The rear legs of a 9 g vibrating insect have to share their place with a motor that is already wired. Datum: a point on the flat underside of the body, on the centre line, x forward.

- Motor can: 12 mm across, 3.4 mm deep, centred at x = -6. Its tab, 3 mm wide, ends at x = 2.5.
- Two live leads run forward from the tab, within 0.9 mm of the centre line and down to 1.1 mm below the body. The legs must not touch them.
- Glue: a bead 14 mm across and 4.5 mm deep, centred at x = 7.3.
- Floor: 36 mm below. Feet at least 18 mm apart and 5 mm or more behind the datum.

Each foot sees up to 0.03 N sideways. Pupils must be able to bend the legs back by hand. The legs go on from below, after soldering. Make 3,000 a year.

A plain bend between the legs would run into the tab or the leads. I lay the bend forward as a loop round the tab, where the glue can hold it. It is one 0.9 mm mild steel wire, formed on a bender and soft enough to set right by hand.

The loop's arms are 9 mm apart and 9 mm long on their centre lines. They slope 16 degrees away from the body. The cross-piece therefore passes under the leads with 1.1 mm between, and still lies inside the glue.

Two knees of 1.5 mm radius come within 0.1 mm of the body and set the height. There the legs turn down, 4.5 mm to each side. They lean 12 degrees back and 9 degrees outward, which carries them past the can with about 0.9 mm to spare. The feet end 20.6 mm apart and 7.6 mm behind the datum.

The model, in FreeCAD:

```python
"""Rear legs."""

import math
import FreeCAD as App
import Part
from FreeCAD import Vector

STAND = 36  # floor to the underside of the board
LEG_D = 0.9
REAR_LEAN, REAR_SPREAD = -12, 9
KNEE_Y = 4.5
KNEE_R = 1.5
KNEE_DROP = 0.15  # to the corner of the centre lines; both knees lie against the board
LOOP_L, LOOP_R = 9, 3.5  # their bend goes round the motor's tab
LOOP_FALL = 16  # degrees away from the board, so that it bridges the soldered leads 1 clear


def foot_depth(lean, spread, drop):
    """From the bend under the board down to the middle of a cut end whose rim stands on the floor."""
    upright = math.cos(math.radians(lean)) * math.cos(math.radians(spread))
    return STAND - drop - LEG_D / 2 * math.sqrt(1 - upright ** 2)


def rear_legs_line():
    """A U that slopes away from the board, with its legs turned down at two knees; the origin is between the knees, KNEE_DROP below the brief's datum."""
    depth, lean, fall = foot_depth(REAR_LEAN, REAR_SPREAD, KNEE_DROP), math.radians(REAR_LEAN), math.radians(LOOP_FALL)
    foot = (depth * math.tan(lean), KNEE_Y + depth / math.cos(lean) * math.tan(math.radians(REAR_SPREAD)), -depth)
    far = [(LOOP_L * math.cos(fall), KNEE_Y, -LOOP_L * math.sin(fall)), (0, KNEE_Y, 0), foot]
    return [(x, -y, z) for x, y, z in reversed(far)] + far, [KNEE_R, LOOP_R, LOOP_R, KNEE_R]


def centre_line(corners, radii):
    corners = [Vector(*c) for c in corners]
    edges = []
    last = corners[0]
    for before, corner, after, radius in zip(corners, corners[1:], corners[2:], radii):
        come, go = (corner - before).normalize(), (after - corner).normalize()
        half = come.getAngle(go) / 2
        setback = radius * math.tan(half)
        start = corner - come * setback
        middle = corner + (go - come).normalize() * (radius / math.cos(half) - radius)
        edges.append(Part.LineSegment(last, start).toShape())
        last = corner + go * setback
        edges.append(Part.Arc(start, middle, last).toShape())
    edges.append(Part.LineSegment(last, corners[-1]).toShape())
    return Part.Wire(edges)


def bent_wire(corners, radii, d):
    path = centre_line(corners, radii)
    start = Vector(*corners[0])
    profile = Part.Wire([Part.makeCircle(d / 2, start, Vector(*corners[1]) - start)])
    return path.makePipeShell([profile], True, False)


result = bent_wire(*rear_legs_line(), LEG_D)
Part.show(result)
```
